A robot's wrist is swung by a reducer, and this part joins the reducer's output to the wrist's drum. The drum's flat face, the datum, is 182 mm across with a 142 mm bore and twelve M8 threads on a 162 mm circle, eleven spaced evenly from 13° and one at −36°. The output's face stands 26 mm outside the datum, 106 mm across, with twenty M4 threads on a 96 mm circle and ten on a 76 mm circle, in two groups of five. The twenty are spaced evenly from 9°; each five stand at 20° steps, centred on 90° and 270°. All angles run anticlockwise, seen from outside. Drum and output must run on one axis. The reducer's fixed body, 112 mm across, reaches 12 mm outside the datum, and the part turns round it. A 6 mm grease way opens in the middle of the output's face. The part passes 395 N m at peak, closes the grease room from dust, and needs an M10 × 1 grease plug at its centre. It may stand out 50 mm. Production is 400 a year.

The two faces lie 26 mm apart, so the part is a shallow cup: a rim on the drum, a cone, and a 14 mm thick end over the output. All of it is round, and C45 turned from bar or a sawn blank gives both centring seats on one axis. The bolt circles are drilled afterwards.

A 141.88 mm spigot, 3 mm long, enters the drum, and a 106 mm recess, 4 mm deep, fits over the output. Between them the cup's inside clears the reducer's fixed body by 2.8 mm.

Small screws are given, so friction has to be checked. Thirty M4 at about 5.9 kN each hold 0.15 × 5.9 × 1.34 m = 1.19 kN m, three times the peak. Their heads are sunk 4 mm and clamp 10 mm of steel. The M8 heads sit in pockets cut into the cone, over a 6 mm thick rim.

The grease thread goes through the middle of the end. The whole stands out 40 mm and is deburred and painted outside. The seats, the joint faces and the faces under the screw heads stay bare: paint would spoil the fit on the output and let the screws settle.

The part in FreeCAD (millimetres):

```python
"""Side disc."""

import math
import FreeCAD as App
import Part
from FreeCAD import Vector


def polar(r, angle):
    return r * math.cos(math.radians(angle)), r * math.sin(math.radians(angle))


def at_angles(d, angles):
    return [polar(d / 2, a) for a in angles]


def circle_of(d, count, start=0):
    return at_angles(d, [start + 360 * k / count for k in range(count)])


CLEAR = {3: 3.4, 4: 4.5, 5: 5.5, 6: 6.6, 8: 9, 10: 11, 12: 13.5, 20: 22}
COUNTERBORE = {4: 8, 5: 10, 6: 11, 8: 15, 10: 18, 12: 20, 20: 40}
LEAD_IN = 0.5
PLUG_M, PLUG_L, PLUG_PITCH = 10, 8, 1  # DIN 906
B_UNIT_OUT_D = 106
DRUM_R = 91
DISC_BOLTS = circle_of(162, 11, 13) + at_angles(162, [-36])
B_OUT_BOLTS = circle_of(96, 20, 9) + at_angles(76, [a + 20 * k for a in (90, 270) for k in (-2, -1, 0, 1, 2)])
DISC_OUTSIDE = [(70.94, -3), (70.94, 0), (DRUM_R - LEAD_IN, 0), (DRUM_R, LEAD_IN), (DRUM_R, 5), (57, 38), (54, 38), (54, 40 - LEAD_IN), (54 - LEAD_IN, 40)]
DISC_INSIDE = [(66, -3), (59, 12), (B_UNIT_OUT_D / 2 + 2, 22), (B_UNIT_OUT_D / 2, 22), (B_UNIT_OUT_D / 2, 26)]
DISC_PORT_DEPTH = 14


def turned(points, z=0):
    """Revolves (radius, height) about the Z axis."""
    corners = [Vector(r, 0, z + h) for r, h in points]
    face = Part.Face(Part.makePolygon(corners + corners[:1]))
    return face.revolve(Vector(0, 0, 0), Vector(0, 0, 1), 360)


def rods(spots, d, start, end):
    return [Part.makeCylinder(d / 2, end - start, Vector(x, y, start)) for x, y in spots]


def clear_for(shape, spots, m, z, grip, counterbore):
    shape = shape.cut(rods(spots, CLEAR[m], z, z + grip))
    return shape.cut(rods(spots, COUNTERBORE[m], z + grip, z + grip + counterbore))


def grease_port(z, depth):
    core, end = (PLUG_M - PLUG_PITCH) / 2, -PLUG_L - 3
    return turned([(0, 0), (PLUG_M / 2, 0), (PLUG_M / 2, end), (core, end), (core, -depth), (0, -depth - 0.6 * core)], z)


top, floor = DISC_OUTSIDE[-1][1], DISC_INSIDE[-1][1]
disc = turned([*DISC_OUTSIDE, (0, top), (0, floor), *DISC_INSIDE[::-1]])
disc = clear_for(disc, DISC_BOLTS, 8, 0, 6, top)
disc = clear_for(disc, B_OUT_BOLTS, 4, floor, 10, top)
disc = disc.cut(grease_port(top, DISC_PORT_DEPTH))

result = disc.removeSplitter()
Part.show(result)
```
